Your part is the large gear under each rotor of a toy quadcopter. It is driven by a nine-tooth PA6 pinion and has to turn its shaft at 1 / 6.67 of the pinion's speed, dry and light.

Heights are from the lower face of the shaft's collar. The collar is 3.4 mm across and 0.7 thick, with a 5 mm washer above it. Below the collar the shaft is knurled to 2.0 mm and runs on for 3.8 mm; a fixed post stands 0.3 mm under its end. The pinion spans -2.0 to +1.1, with module 0.3, 20 degrees, shift +0.4 and tip diameter 3.45; its axis is 10.35 mm away. A fixed plate lies at +1.2, and screw pillars stand 9.8 mm from the shaft's axis.

The shaft takes up to 5 mN m in flight, and 20 mN m when the rotor is blocked. Four go in each craft, 800,000 a year.

Sixty teeth of module 0.3 give the ratio. A shift of -0.4 matches the pinion and keeps the tip diameter to 18.36 mm, which clears the screw pillars by about 0.6 mm.

At 20 mN m the tooth force is 20 / 9 = 2.2 N. That is little, so the wheel can be mostly air: a rim with 1.9 mm of face and 0.9 mm of thickness under the teeth, on six spokes 1.2 mm square. Taken as a plain cantilever, each spoke then sees about 8 MPa at the hub.

The teeth reach 0.7 mm above the hub's seat, round the collar, which keeps them within the pinion's length. The hub is 3.6 mm long and uses nearly all the shaft below the collar. Its 1.92 mm bore is pressed on the 2.0 mm knurl.

Acetal runs dry on PA6. It is injection moulded through the hub, with all the teeth in one half of the mould.

CAD program (FreeCAD, mm):

```python
"""Main gear. The lower face of the shaft's collar, from which heights are given, is at z = 19.3 here (GEAR_SEAT)."""

import math
import FreeCAD as App
import Part
from FreeCAD import Vector

DRAFT = 1.0
SEAM = 20.5  # underside of the fixed plate above the gear
MODULE = 0.3
GEAR_TEETH = 60
SHIFT = 0.4
BACKLASH = 0.08
BUSH_PROUD = 0.2
WASHER_T = 0.3
PRESS = 0.08
SHAFT_D = 2
SHAFT_COLLAR_T = 0.7
COLLAR_TOP = SEAM - BUSH_PROUD - WASHER_T
GEAR_SEAT = COLLAR_TOP - SHAFT_COLLAR_T
GEAR_Z, GEAR_FACE, GEAR_HUB_D, GEAR_HUB_L, GEAR_RIM_R, GEAR_SPOKES = 18.1, 1.9, 4.4, 3.6, 7.6, 6
DOWN = Vector(0, 0, -1)


def tan(degrees):
    return math.tan(math.radians(degrees))


def lead_in(d, z, size=0.3):
    """The chamfer at the mouth of a hole that opens upward."""
    high = size + 0.1
    return Part.makeCone(d / 2 + size, d / 2 + size - high, high, Vector(0, 0, z), DOWN)


def rib(x0, x1, y0, y1, z0, z1, angles=(0,)):
    """A four-sided rib, repeated at these angles about the hub's axis."""
    solid = Part.makeBox(x1 - x0, y1 - y0, z1 - z0, Vector(x0, y0, z0))
    return [solid.rotated(Vector(0, 0, 0), Vector(0, 0, 1), a) for a in angles]


def gear_outline(teeth, shift, addendum, z):
    """Involute teeth of 20 degrees, the first along +x."""
    pitch_r, alpha = MODULE * teeth / 2, math.radians(20)
    base_r, root_r, tip_r = pitch_r * math.cos(alpha), pitch_r + MODULE * (shift - 1.25), pitch_r + MODULE * (shift + addendum)
    thick = MODULE * (math.pi / 2 + 2 * shift * math.tan(alpha)) - BACKLASH / 2

    def flank(r, tooth, way):
        at = math.acos(min(base_r / r, 1))
        angle = 2 * math.pi * tooth / teeth + way * (thick / (2 * pitch_r) + math.tan(alpha) - alpha - math.tan(at) + at)
        return Vector(r * math.cos(angle), r * math.sin(angle), z)

    edges, mid_r = [], (max(root_r, base_r) + tip_r) / 2
    for k in range(teeth):
        edges += [Part.Arc(*[flank(r, k, -1) for r in (root_r, mid_r, tip_r)]).toShape(),
                  Part.LineSegment(flank(tip_r, k, -1), flank(tip_r, k, 1)).toShape(),
                  Part.Arc(*[flank(r, k, 1) for r in (tip_r, mid_r, root_r)]).toShape(),
                  Part.LineSegment(flank(root_r, k, 1), flank(root_r, k + 1, -1)).toShape()]
    return Part.Face(Part.Wire(edges))


gear = gear_outline(GEAR_TEETH, -SHIFT, 1, GEAR_Z).extrude(Vector(0, 0, GEAR_FACE))
gear = gear.cut(Part.makeCylinder(GEAR_RIM_R, GEAR_FACE, Vector(0, 0, GEAR_Z)))
spokes = rib(0, GEAR_RIM_R + 0.3, -0.6, 0.6, GEAR_Z, GEAR_SEAT, [k * 360 / GEAR_SPOKES for k in range(GEAR_SPOKES)])
hub = Part.makeCone(GEAR_HUB_D / 2, GEAR_HUB_D / 2 - GEAR_HUB_L * tan(DRAFT), GEAR_HUB_L, Vector(0, 0, GEAR_SEAT), DOWN)
gear = gear.multiFuse(spokes + [hub]).removeSplitter()
gear = gear.cut(Part.makeCylinder((SHAFT_D - PRESS) / 2, GEAR_HUB_L, Vector(0, 0, GEAR_SEAT), DOWN))
gear = gear.cut(lead_in(SHAFT_D - PRESS, GEAR_SEAT))

result = gear.removeSplitter()
Part.show(result)
```
